Turning at 30 rpm, this part drives the rod that swings a launch head from side to side, and needs a throw of 4.7 mm. Take its lower face as datum. From above comes a gearmotor shaft, 5.4 mm across with two flats 3.7 mm apart along its last 5.5 mm, which ends level with that face; the motor's plate lies 6 mm above it. The rod, 0.8 mm thick with a 5 mm eye, runs 1.0 to 1.8 mm below the face and is kept on by a 2.2 mm tapping screw with a washer. A fixed shelf with a 15.5 mm hole surrounds the part from 0.4 to 2.4 mm above the face and should carry side loads. Another fixed shelf, its top 4.7 mm below the face, lies under the screw's head. The motor gives 0.1 N m, but a clutch lets up to 0.3 N m through when the head is knocked. Plan for 20,000 a year.

The outside works as a bearing: a 15 mm disc in the shelf's 15.5 mm hole. A knock of 0.3 N m puts 64 N on the throw when the rod stands square to it, and more toward dead centre, where the clutch can't slip. The disc leans on the shelf before the motor's shaft bends. Acetal runs dry there and in the rod's eye.

The disc is 5.5 mm high, which uses the shaft's whole flats and stays 0.5 mm under the plate. Its bore is 0.08 mm tighter than the shaft, so it grips without a screw at first. Acetal creeps and the grip fades, so the lower shelf keeps the part on: the rod screw's head ends 4.2 mm below the face, and can sink only 0.5 mm.

The crank pin is moulded on, 4.8 mm across and 1.9 mm long. That is 0.1 mm more than the rod's far side, so the washer can't pinch the rod. The screw's pilot runs through pin and disc, which gives it full grip. A flat on the rim sinks the moulding gate's scar below the running surface.

CAD program (build123d, mm):

```python
"""Crank."""

import math
from build123d import *

DRAFT = 1
RIB_DRAFT = 0.6
SMALL_PILOT = 1.85
CRANK_Z = 263
CRANK_D = 15
CRANK_H = 5.5
THROW = 4.7
ROD_Z = 261.2
CRANK_PIN_D = 4.8
GATE_FLAT = 0.6


def drafted(sketch, amount, taper, mode=Mode.ADD):
    """Extrudes a sketch, and drafts its sides about it: they lean in by taper, or out if that is negative."""
    with BuildPart() as p:
        for face in sketch.faces():
            way = face.normal_at() * math.copysign(1, amount)
            prism = extrude(face, amount=abs(amount), dir=way, mode=Mode.PRIVATE).solid()
            sides = [f for f in prism.faces() if abs(f.normal_at().dot(way)) < 0.5]
            add(prism.draft(sides, Plane(face.center(), z_dir=way), taper) if taper else prism)
    return add(p.part, mode=mode)


def posts(plane, spots, d, height, taper=RIB_DRAFT, mode=Mode.ADD):
    """Round posts on a plane, or cored holes if subtracted; they narrow by taper as they leave it."""
    with BuildSketch(plane) as s:
        with Locations(*spots):
            Circle(d / 2)
    return drafted(s.sketch, height, taper, mode)


def holes(plane, spots, d, depth, taper=0):
    return posts(plane, spots, d, depth, taper, Mode.SUBTRACT)


def pad(plane, u, v, height, taper=RIB_DRAFT, mode=Mode.ADD):
    """A rectangular pad or rib that spans u and v of a plane, or a pocket if subtracted."""
    with BuildSketch(plane) as s:
        with Locations((sum(u) / 2, sum(v) / 2)):
            Rectangle(abs(u[1] - u[0]), abs(v[1] - v[0]))
    return drafted(s.sketch, height, taper, mode)


def level(z):
    return Plane.XY.offset(z)


def d_section(plane, d, flat, both=False):
    """The section of a flatted shaft; the flat faces +x, so far from the axis."""
    with BuildSketch(plane) as s:
        Circle(d / 2)
        with Locations((0 if both else flat - d, 0)):
            Rectangle(2 * flat if both else 2 * d, 2 * d, mode=Mode.INTERSECT)
    return s.sketch


with BuildPart() as p:
    posts(Plane.XY, [(0, 0)], CRANK_D, CRANK_H)
    pad(Plane.XY, (-4, 4), (CRANK_D / 2 - GATE_FLAT, CRANK_D), CRANK_H, -DRAFT, Mode.SUBTRACT)  # sinks the gate's scar
    posts(Plane.XY, [(THROW, 0)], CRANK_PIN_D, ROD_Z - CRANK_Z - 0.1, 0)
    extrude(d_section(Plane.XY, 5.32, 1.81, both=True), amount=CRANK_H, mode=Mode.SUBTRACT)  # 5.4 shaft with two flats
    holes(level(CRANK_H), [(THROW, 0)], SMALL_PILOT - 0.1, -8)

result = p.part
```
